It brings 350 A rms from a busbar to the positive lands of a power module. Datum: middle of the cooler face, z up, mm.

- Busbar face z = 40; M8 bolts at (±22.5, -62), nut tops at 38.3.
- The cover is lowered over it: two slots, y = -53.8 to -51.7, within x = ±32; ceiling between them at z = 35.5, where epoxy bonds the two. Busbars push down on a tab, or pull up, with 100 N.
- Lands at z = 5.8: x = 12.5 to 41, y = -47 to -2; x = 12.5 to 30.5, y = 7 to 47. Chips fill x = 13 to 22.5.
- Ultrasonic welding from above, past the negative conductor, which covers x = -20 to 18, and ±31.5 where y is below -37.
- That conductor lies on a 0.5 film at z = 16.5, back to y = 45; follow it closely for low inductance.
- An AC plate's top is at z = 13.5; keep 1.2 away.
- 20,000 yearly.

One strip of 1.5 mm ETP copper, stamped and nickel plated, does the whole job. A plate 38 mm wide lies against the film under the negative conductor: 57 mm², or 6 A/mm². It clears the AC plate by 1.5 mm.

Four legs bend down from the plate's right edge, just beyond the chips, and end in feet 11 mm wide with 4 mm of flat to weld. The front feet are at y = -29 and -15, behind the negative conductor's wide part, so the horn reaches them. The rear ones, at 17 and 37, stand opposite the gaps between chips.

At the busbar end the strip widens to 63 mm and turns up. Two 18 mm tabs pass through the slots; the shoulder between them meets the ceiling and takes the upward pull. A push down is borne by the epoxy there and, once a tab has sunk 0.2 mm, by the nut under it, which rests in the cover. The tabs stay straight until the cover is on, then fold outward over the nuts with a 1.5 mm inside radius. Their 9.5 mm holes allow the M8 bolts some play.

The part in FreeCAD (millimetres):

```python
"""Plus terminal."""

import FreeCAD as App
import Part
from FreeCAD import Vector

BASE_L = 140
BASE_T = 4
WALL = 2.5
GAP = 0.3
DECK_Z, BLOCK_Z = 30, 38
SHELF_Z = DECK_Z - 2 * WALL
CEILING_Z = BLOCK_Z - WALL
BLOCK_W = 72
TILE_T = 1
FOIL_T = 0.4
PATTERN_Z = BASE_T + FOIL_T + TILE_T
CIRCUIT_Z = PATTERN_Z + FOIL_T
CHIP = 9.5
CHIP_X = 17.75
BAR_T, BAR_R, TAB_Z, TAB_L, TAB_HOLE, TAB_PITCH = 1.5, 1.5, 40, 20, 9.5, 22.5
OUTER_ROW = 62
LEG_X, LEG_ROOT, FOOT_W, FOOT_L, CORNER_R = CHIP_X + CHIP / 2, BAR_R + 1, 11, 7, 0.8
DC_PLATE_Z = 15
DC = {"tabs": (-TAB_PITCH, TAB_PITCH), "tab_w": 18, "end": 45}
PLUS = {**DC, "row": -OUTER_ROW, "way": -1, "plate": DC_PLATE_Z, "sides": (-18, LEG_X - LEG_ROOT),
        "leg": LEG_X, "toe": 1, "feet": (-29, -15, 17, 37)}  # all behind the upright of DC-, open to the welding horn


def bent_strip(normal, path, thickness, radius, width):
    """Strip bent along a middle line, with one inside radius."""
    bend = radius + thickness / 2
    ways = [(b - a).normalize() for a, b in zip(path, path[1:])]
    sides, starts, ends = [], [], []
    for offset in (-thickness / 2, thickness / 2):
        side = []
        start = path[0] + normal.cross(ways[0]) * offset
        starts.append(start)
        for corner, way, turn in zip(path[1:], ways, ways[1:]):  # all bends are square
            centre = corner + (turn - way) * bend
            a = corner - way * bend + normal.cross(way) * offset
            b = corner + turn * bend + normal.cross(turn) * offset
            middle = centre + (way - turn).normalize() * (a - centre).Length
            side += [Part.LineSegment(start, a).toShape(), Part.Arc(a, middle, b).toShape()]
            start = b
        end = path[-1] + normal.cross(ways[-1]) * offset
        side.append(Part.LineSegment(start, end).toShape())
        ends.append(end)
        sides.append(side)
    outline = sides[0] + [Part.LineSegment(*ends).toShape()] + sides[1][::-1] + [Part.LineSegment(*starts).toShape()]
    section = Part.Face(Part.Wire(outline))
    return section.translated(normal * (-width / 2)).extrude(normal * width)


def terminal_path(row, way, plate, end, **_):
    """Middle line (y, z) through plate, upright and tab."""
    half = BAR_T / 2
    upright = row - way * (TAB_L / 2 - half)
    return [Vector(0, y, z) for y, z in ((end, plate + half), (upright, plate + half),
                                         (upright, TAB_Z - half), (row + way * TAB_L / 2, TAB_Z - half))]


def leg_path(plate, leg, toe, **_):
    """Middle line (x, z) from the plate down a leg and along its foot."""
    half = BAR_T / 2
    return [Vector(leg + toe * x, 0, z + half)
            for x, z in ((-LEG_ROOT, plate), (half, plate), (half, CIRCUIT_Z), (FOOT_L, CIRCUIT_Z))]


def apron_y(bar):
    """Up to here the plate has the upright's width."""
    return terminal_path(**bar)[1].y + BAR_T / 2 + LEG_ROOT


bar = PLUS
left, right = bar["sides"]
metal = bent_strip(Vector(1, 0, 0), terminal_path(**bar), BAR_T, BAR_R, 2 * TAB_PITCH + bar["tab_w"])

# the shoulders between the tabs bear under the cover
between = 2 * TAB_PITCH - bar["tab_w"]
metal = metal.cut(Part.makeBox(between, 2 * TAB_L, 2 * TAB_L, Vector(-between / 2, bar["row"] - TAB_L, CEILING_Z)))
for x in (left - BLOCK_W, right):
    metal = metal.cut(Part.makeBox(BLOCK_W, BASE_L, SHELF_Z, Vector(x, apron_y(bar), 0)))

leg = bent_strip(Vector(0, 1, 0), leg_path(**bar), BAR_T, BAR_R, FOOT_W)
metal = metal.multiFuse([leg.translated(Vector(0, y, 0)) for y in bar["feet"]]).removeSplitter()

across = [e for e in metal.Edges if abs(e.Length - BAR_T) < 1e-5]
metal = metal.makeFillet(CORNER_R, [e for e in across if not CEILING_Z + GAP < e.CenterOfMass.z < BLOCK_Z])

for x in bar["tabs"]:
    metal = metal.cut(Part.makeCylinder(TAB_HOLE / 2, 3 * BAR_T, Vector(x, bar["row"], TAB_Z - 2 * BAR_T)))

result = metal
Part.show(result)
```
